Please design the conductor joining three surge arresters' earth terminals; 50,000 a year.

Terminals: M6 screws at 17.8 mm pitch (modules 17.5 to 18), slackened, not removed. Each takes a flat fork 11 to 12 mm wide, slot 6.1 to 6.5.

It slides endwise into a sprung plastic cover, 55 mm long. Datum: mid-length, where the pocket's front wall meets its floor.
- Roof at rest: 1.8 mm up at the wall, falling to 1.5 at 5 mm back, then level to 10.3. It can spring 0.3 mm.
- Inner corners: radius 0.3 in front, 3 behind.
- Floor rib: 10.5 to 11.2 back, 0.6 high; forks may cross it, as the floor springs down there by 0.4.
- Forks rise between 10.8 and 13.4 back; tips 16.5 to 20.5 up.

Section between terminals: 16 mm2 or more. Duty: 100 A end to end, 1 W at most; 80 kA surges. Metal ends 3 mm inside the cover. Indoors, up to 50 °C.

The pocket sets the strip. A 10 mm spine fits ahead of the rib, so 16 mm2 needs 1.6 mm of thickness, which the roof can spring over. Copper ETP keeps the loss near 0.9 W hot.

One flat blank with three lugs bent up suits a progressive die at 50,000 a year, and leaves no joint in the surge path. The 1.3 mm inside bend radius, 0.8 thickness, gives 2.9 mm outside, within the cover's 3 mm corner.

The slots take the full 6.5 mm for uneven modules. With the comb at 17.8 mm pitch they would fall 0.05 mm short on 17.5 mm modules, so its pitch is 17.75 mm. The outer slots are then 0.25 mm off at both 17.5 and 18, which is just their play on a 6 mm screw. Prongs of 2.4 mm, 1.5 thicknesses, make the forks 11.3 mm wide. Tip radii of 1 mm guide the screws in.

The spine is 49 mm long, 3 mm inside each cover end when centred. At one end only the front 1.5 mm keeps full length. That nose enters where the roof is high, and the slant behind it wedges the roof open.

CAD program (CadQuery, mm):

```python
"""Comb. Origin: middle of the spine's lower front edge, in place 0.3 mm behind the brief's datum and 0.2 mm above it."""

import cadquery as cq

FORKS = 3
PITCH = 17.75  # midway between modules of 17.5 and 18
FORK_WIDTH = 11.3
SLOT_WIDTH = 6.5
SLOT_DEPTH = 7
TIP_RADIUS = 1
STRIP = 1.6
SPINE_WIDTH = 10  # 16 mm2 of copper between the forks
RECESS = 3  # the copper ends inside the cover by the clearance for 4 kV
NOSE_WIDTH = 1.5  # the corner of the spine that enters the pocket first
NOSE_SLANT = 0.8  # behind the nose the end falls back, and wedges the roof up
COMB_HEIGHT = 16.8
BEND_RADIUS = 1.3
ROOT_RADIUS = 0.8  # corners between spine and forks
LENGTH = 55
FORK_GAP = PITCH - FORK_WIDTH
SPINE_END = LENGTH / 2 - RECESS
COMB_DEPTH = SPINE_WIDTH + BEND_RADIUS + STRIP

# Strip bent to an L
comb = (
    cq.Workplane("YZ")
    .lineTo(SPINE_WIDTH, 0)
    .tangentArcPoint((COMB_DEPTH, STRIP + BEND_RADIUS), relative=False)
    .lineTo(COMB_DEPTH, COMB_HEIGHT)
    .lineTo(COMB_DEPTH - STRIP, COMB_HEIGHT)
    .lineTo(COMB_DEPTH - STRIP, STRIP + BEND_RADIUS)
    .tangentArcPoint((SPINE_WIDTH, STRIP), relative=False)
    .lineTo(0, STRIP)
    .close()
    .extrude(SPINE_END, both=True)
)

# Gaps beside the forks, and the slant behind the nose
gaps = (
    cq.Workplane("XY")
    .center(0, SPINE_WIDTH + COMB_DEPTH / 2)
    .rarray(PITCH, 1, FORKS + 1, 1)
    .rect(FORK_GAP, COMB_DEPTH)
    .extrude(COMB_HEIGHT)
    .edges("|Z")
    .fillet(ROOT_RADIUS)
)
root = SPINE_WIDTH + ROOT_RADIUS
slant = (
    cq.Workplane("XY")
    .polyline([(SPINE_END, NOSE_WIDTH), (SPINE_END, root), (SPINE_END - NOSE_SLANT, root)])
    .close()
    .extrude(COMB_HEIGHT)
)
comb = comb.cut(gaps).cut(slant)

# Screw slots
slots = (
    cq.Workplane("XZ", origin=(0, COMB_DEPTH, 0))
    .center(0, COMB_HEIGHT)
    .rarray(PITCH, 1, FORKS, 1)
    .slot2D(2 * SLOT_DEPTH, SLOT_WIDTH, 90)
    .extrude(STRIP)
)
comb = comb.cut(slots)

# Rounded prongs lead the screws in
comb = comb.faces(">Z").edges("|Y").fillet(TIP_RADIUS)

result = comb
```
